Two battery packs lie one on the other in a drone's nose. A frame ahead of them must stop them from sliding forward. Measure from the fuselage's axis and from this part's front face.

- Inside of the shell at that face: 83.9 mm to each side, 77.9 mm down, widening aft.
- A seam strip, 20 wide and 1 thick, runs along the belly.
- The packs are 98 wide, reach from 58 below the axis to 65 above it, and begin 9 mm behind the front face.
- They bear through two foam pads, 5 thick, 20 wide and 70 high, centred 29 to each side and 10 below the axis.
- A tray 116 wide butts against the rear, 58 to 62 below the axis.
- A hatch rim hangs down to 55 above the axis.
- Load: 245 N forward, 6.2 kg at 4 g.
- Cooling air from the nose must get past on both sides of the packs, and a thin lead with it.
- Yearly need: 60.

This is a flat plate with an odd outline, glued into the shell along its sides and belly, so I laser-cut it from plywood. Four millimetres leave room for the 5 mm pads ahead of the packs and give the glue an edge to hold.

The outline follows the shell at the front face, the smaller one, with 0.05 mm for glue. A notch 20.6 mm wide clears the seam strip. The top is cut flat at 54 mm, just under the hatch rim.

Air passes through two upright slots, 14 × 50 mm, centred 59 mm out. They begin at 52 mm, beyond the packs' sides at 49, so the packs cannot cover them, and the lead runs through one. A window of 30 × 70 mm in the middle saves weight. It ends 4 mm short of the pads, which therefore press on solid wood.

CAD program (CadQuery, mm):

```python
"""Nose bulkhead."""

import math
import cadquery as cq

LEFT, RIGHT = 1, -1
BOND = 0.05

HULL = [  # y, half width, top, belly, fullness (2 is round)
    (-825, 58, 58, 58, 2), (-785, 60, 60, 59.5, 2), (-700, 68, 69, 63, 2.1), (-600, 76, 79, 71, 2.3),
    (-450, 100, 98, 91, 2.9), (-300, 119, 109, 102, 3.8), (-150, 124, 110, 107, 4.2), (0, 124, 110, 107, 4.3),
    (150, 124, 109, 104, 4.5), (300, 124, 107, 102, 4.6), (450, 119, 104, 97, 3.9), (600, 102, 93, 85, 3.1),
    (750, 84, 75, 72, 2.6), (900, 78, 67, 67, 2.3), (1000, 71, 62, 62, 2.1), (1080, 56, 56, 56, 2), (1110, 49, 49, 49, 2)]
HULL_WALL = 1.5
HULL_DRAFT = 1.5  # the flat top and belly lean from the seam
STRIP_WIDE, STRIP_THICK = 20, 1  # strips that lap the halves' seam inside
LINING = HULL_WALL + BOND + STRIP_THICK  # depth under the skin of the strips' inner face
PLY = 4
BULKHEADS = {"Nose": -536}  # front faces
NOSE_BULKHEAD_TOP = 54
PACK = (98, 210, 60)


def faired(rows, at):
    """The row at that place, on curves through the rows that never overshoot them."""
    steps = [b[0] - a[0] for a, b in zip(rows, rows[1:])]
    rates = [[(v - u) / h for u, v in zip(a, b)] for a, b, h in zip(rows, rows[1:], steps)]
    slopes = [rates[0], *([2 * p * q / (p + q) if p * q > 0 else 0 for p, q in zip(a, b)] for a, b in zip(rates, rates[1:])), rates[-1]]
    k = min(max(sum(r[0] <= at for r in rows) - 1, 0), len(steps) - 1)
    h, t = steps[k], (at - rows[k][0]) / steps[k]
    return [(1 + 2 * t) * (1 - t) ** 2 * a + t * (1 - t) ** 2 * h * p + t * t * (3 - 2 * t) * b + t * t * (t - 1) * h * q
            for a, b, p, q in zip(rows[k], rows[k + 1], slopes[k], slopes[k + 1])][1:]


def hull_row(y):
    return faired(HULL, y)


def hull_curve(y, inset, hand=LEFT):
    """One side's outline at y, from keel to crown."""
    half, top, belly, n = hull_row(y)
    lean = math.tan(math.radians(HULL_DRAFT)) * min(1, (n - 2) / 0.3)

    def point(turn):
        c, s = abs(math.cos(turn)), math.sin(turn)
        r = (c**n + abs(s) ** n) ** (-1 / n)
        return cq.Vector(hand * half * r * c, y, ((top if s > 0 else belly) - lean * half * r * c) * r * s)

    count, points = 20, []
    for k in range(count + 1):
        turn = math.pi * (k / count - 0.5)
        way = (point(turn + 1e-4) - point(turn - 1e-4)).normalized() if 0 < k < count else cq.Vector(hand * (-1 if k else 1), 0, 0)
        points.append(point(turn) + cq.Vector(-way.z, 0, way.x) * (hand * inset))
    ways = [cq.Vector(hand * s, 0, lean) * ((half - inset) * math.pi / count) for s in (1, -1)]
    return cq.Edge.makeSpline(points, tangents=ways, parameters=list(range(count + 1)), scale=False)


def hull_stations(count=48):
    return [HULL[0][0] + (HULL[-1][0] - HULL[0][0]) * k / count for k in range(count + 1)]


def hull(inset=0):
    return cq.Solid.makeLoft([
        cq.Wire.assembleEdges([hull_curve(y, inset), hull_curve(y, inset, RIGHT)]) for y in hull_stations()])


def hull_section(y, inset):
    """The outline at y, laid in the plane y = 0."""
    sheet = cq.Face.makePlane(400, 400, (0, y, 0), (0, 1, 0))
    return sheet.intersect(hull(inset)).Faces()[0].translate(cq.Vector(0, -y, 0))


def hull_plate(y, inset):
    """A sheet of ply with the outline at y."""
    return cq.Workplane(obj=cq.Solid.extrudeLinear(hull_section(y, inset), cq.Vector(0, PLY, 0)))


y = BULKHEADS["Nose"]

# for the strips
notches = (
    cq.Workplane("XZ")
    .rect(STRIP_WIDE + 0.6, 400)
    .extrude(-PLY)
    .cut(hull_plate(y, LINING + BOND))
)

# stops the packs, and lets the air pass beside them
slots = cq.Workplane("XZ").rarray(PACK[0] + 20, 1, 2, 1).slot2D(50, 14, 90).extrude(-PLY)
window = cq.Workplane("XZ").rect(30, 70).extrude(-PLY).edges("|Y").fillet(10)
above = cq.Workplane("XZ").center(0, NOSE_BULKHEAD_TOP + 50).rect(200, 100).extrude(-PLY)

result = (
    hull_plate(y, HULL_WALL + BOND)
    .cut(notches)
    .cut(slots)
    .cut(window)
    .cut(above)
)
```
